This plate joins the front-to-back carriage of a pipetting robot to its vertical rail. It travels on an arm held at one end. 100 a year; wiped with ethanol.

Datum: centre of the carriage's screws, on the carriage-side seat. X points to the head, Y to the rear, Z up.

Seats at X 0:
- carriage, through a spacer: M4 at Y ±10, Z ±22.5
- drive lug: M3 at Y -17, Z 37 and 61

Seats at X 6:
- vertical rail, 12 x 115 mm, centred at Y -25, Z 29: five M3, pitch 25. Its carriage, 27 wide, runs 3 mm above the seat and must stop with its ends at Z -30.5 and 88.5.
- motor shelf, Z 96 to 104: M3 at Y -68, -52, -35, Z 100. It takes 120 N upward at X 28.

On top, at Z 146: cable bracket, M3 at X 3, Y -45 and -23.

Room: X above -1; Z above -39; Y below 27, and below 5 from Z 99 up.

Two seats 6 mm apart, facing opposite ways, make this a flat 6 mm plate. I mill it from aluminium 6061 and anodise it. Its 78 cm³ weigh 0.21 kg; steel would put 0.61 kg on an arm held at one end.

The motor's 120 N acts 25 mm from the plate's middle and bends it by 3 N·m. At the carriage's upper screws, about 58 mm of width is left beside the countersinks: 3,000 / (58 x 6² / 6) = 9 MPa.

The outline follows the seats. The rear edge slopes forward as it rises, which keeps it about 2.5 mm off the limit at Z 99. The lower end stops 1 mm above its limit.

Heads on the rail side are countersunk. Those for the drive lug reach 1.4 mm under the rail, which could not lie flat otherwise, and the vertical carriage passes over some of the M4 heads. Two 4 mm holes in line with the rail take pressed pins, which stop that carriage at both ends.

The model, in build123d:

```python
"""Slide plate. The brief's datum lies at X -35, Y 13, Z 289 here; the axes point the same way."""

from build123d import *

WAY = {"+X": (1, 0, 0), "-X": (-1, 0, 0), "+Y": (0, 1, 0), "-Y": (0, -1, 0), "+Z": (0, 0, 1), "-Z": (0, 0, -1)}
PITCH = {2.5: 0.45, 3: 0.5, 4: 0.7, 5: 0.8, 6: 1, 8: 1.25, 10: 1.5}  # ISO metric coarse threads
CLEAR = {2.5: 2.9, 3: 3.4, 4: 4.5, 5: 5.5, 6: 6.6}  # ISO 273 clearance holes


def grid(firsts, seconds):
    return [(a, b) for a in firsts for b in seconds]


def about(middle, width):
    return middle - width / 2, middle + width / 2


def square(middle, a, b):
    return grid(about(middle[0], a), about(middle[1], b))


def row(middle, pitch, count):
    return [middle + pitch * (k - (count - 1) / 2) for k in range(count)]


def on(side, level, spots):
    """Places on a face that looks toward side; each spot gives the two other coordinates."""
    k = "XYZ".index(side[1])
    x, y, z = WAY[side]
    return [Plane((*s[:k], level, *s[k:]), x_dir=(abs(z) - y, x, 0), z_dir=(x, y, z)).location for s in spots]


WIDE_CAR_HOLES = (20, 45)
SADDLE_Y = (276, 284)
ARM_Y = (33, SADDLE_Y[0])
ARM_Z = (250, 370)
Y_RAIL = (sum(ARM_Y) / 2, 289)
CHAIN_H = 14
X_RUNS, Y_RUNS = (26, 18, 178), (144, 25, 102)  # lower run, bend radius, upper run
X_CHAIN_END, Y_CHAIN_END = [(lower - upper, 0, 2 * radius + CHAIN_H + 1) for lower, radius, upper in (X_RUNS, Y_RUNS)]
Y_CAR = 13
SLIDE_X, SLIDE_Z = (-35, -29), (251, ARM_Z[1] + Y_CHAIN_END[2])
SLIDE_SCREWS = square((Y_CAR, Y_RAIL[1]), *WIDE_CAR_HOLES)
LUG_SCREWS = grid([-4], (326, 350))
Z_RAIL = (-12, 318)
Z_CAR_L = 45
Z_TRAVEL = 74
Z_RAIL_SCREWS, Z_STOPS = grid([Z_RAIL[0]], row(Z_RAIL[1], 25, 5)), grid([Z_RAIL[0]], about(Z_RAIL[1], Z_TRAVEL + Z_CAR_L + 4))
Z_SHELF = (385, 393)
Z_SHELF_SCREWS = grid((-55, -39, -22), [sum(Z_SHELF) / 2])
CARRIER_SCREWS = grid([sum(SLIDE_X) / 2], (-32, -10))


def drill(places, d, depth=None):
    with Locations(places):
        Hole(d / 2, depth)


def tap(places, d, depth):
    """A blind thread, with its core hole two pitches deeper."""
    drill(places, d, depth)
    drill(places, d - PITCH[d], depth + 2 * PITCH[d])


def sink(places, d):
    """Countersinks for ISO 10642 heads."""
    with Locations(places):
        CounterSinkHole(CLEAR[d] / 2, 1.12 * d, counter_sink_angle=90)


low, top = SLIDE_Z
face = SLIDE_X[1]
with BuildPart() as p:
    with BuildSketch(Plane.YZ.offset(SLIDE_X[0])):
        Polygon((-28, low), (32, low), (32, 320), (4, top), (-46, top), (-62, Z_SHELF[1]), (-62, 375), align=None)
    extrude(amount=face - SLIDE_X[0])
    sink(on("+X", face, SLIDE_SCREWS), 4)
    sink(on("+X", face, LUG_SCREWS) + on("-X", SLIDE_X[0], Z_SHELF_SCREWS), 3)
    drill(on("+X", face, Z_RAIL_SCREWS), 3)
    drill(on("+X", face, Z_STOPS), 4)
    tap(on("+Z", top, CARRIER_SCREWS), 3, 8)

result = p.part
```
